Ten of these tubes carry the refrigerant through a condenser coil, 15,000 a year in all. Each crosses the coil, turns back and returns 28 mm beside its first leg.

Distances are from the coil's mid-plane. The legs pass two 1.2 mm steel end plates with inner faces at 149 mm on either side, and aluminium fins between them. All their holes are 9.7 mm. The tube is pushed in from one end and must then sit tight in every hole, for heat and for support.

On the far side both open ends stop at 160 mm. Each takes a 7.94 mm copper tube, 8 mm deep, in a leak-tight joint. On the closed side the cabinet leaves room to 189 mm.

Inside is R134a at up to 20.7 bar, entering at about 90 °C. Outside is room air.

Copper tube bends tightly, expands without cracking and brazes to its neighbours. I use 9.52 × 0.7 mm tube, bent once on a CNC bender. The 28 mm between legs fixes the bend at 14 mm radius, about 1.5 diameters.

The tube slides into the 9.7 mm holes with 0.18 mm of play. An expanding mandrel, slid in closed, then widens both legs to 9.8 mm over 302 mm, which ends 0.8 mm outside each end plate. At 9.7 mm they would only touch the holes, and the copper would spring back loose. The 0.1 mm of interference grips fins and plates without solder.

The last 9 mm at the open ends stays as drawn. Its 8.12 mm bore leaves 0.09 mm a side round the 7.94 mm tube, a good brazing gap. Expanded to 9.8 mm, the bore would be 8.45 mm and the gap 0.25 mm.

Pressure is no trouble: 2.07 × 9.8 / (2 × 0.677) = 15.0 MPa in the wall expanded to 9.8 mm. The closed end reaches 171.8 mm from the mid-plane, 17 mm inside its limit.

CAD program (build123d, mm):

```python
"""Hairpin."""

from build123d import *

RIGHT = (1, 0, 0)
FORE = (0, 1, 0)
UP = (0, 0, 1)
BOTH, CUT, FOOTED = (1, -1), Mode.SUBTRACT, (Align.CENTER, Align.CENTER, Align.MIN)
TUBE_PITCH = 28
COIL_END = 160
HAIRPIN = (9.52, 0.7)
HAIRPIN_LEG = 313
SOCKET = 8
EXPANDED = 9.8  # the hairpins are laced loose through 9.7 mm holes in fins and end plates, then expanded to this, so that they grip


def at(point, axis=UP, x_dir=None):
    """The place whose z axis is axis."""
    return Location(Plane(point, x_dir=x_dir or (FORE if axis[0] else RIGHT), z_dir=axis))


def rod(point, axis, d, length, mode=Mode.ADD):
    with Locations(at(point, axis)):
        Cylinder(d / 2, length, align=FOOTED, mode=mode)


def make_u_tube(size, leg):  # the open ends lie on z = 0
    x = TUBE_PITCH / 2
    with BuildPart() as tube:
        with BuildLine(Plane.XZ) as path:
            Line((-x, 0), (-x, leg))
            ThreePointArc((-x, leg), (0, leg + x), (x, leg))
            Line((x, leg), (x, 0))
        with BuildSketch():
            with Locations((-x, 0)):
                Circle(size[0] / 2)
                Circle(size[0] / 2 - size[1], mode=CUT)
        sweep(path=path.line)
    return tube.part


(d, wall), start = HAIRPIN, SOCKET + 1
bore = (EXPANDED ** 2 - 4 * wall * (d - wall)) ** 0.5
with BuildPart() as hairpin:
    add(make_u_tube(HAIRPIN, HAIRPIN_LEG))
    for s in BOTH:
        for size, mode in ((EXPANDED, Mode.ADD), (bore, CUT)):
            rod((s * TUBE_PITCH / 2, 0, start), UP, size, 2 * (COIL_END - start), mode)

result = hairpin.part
```
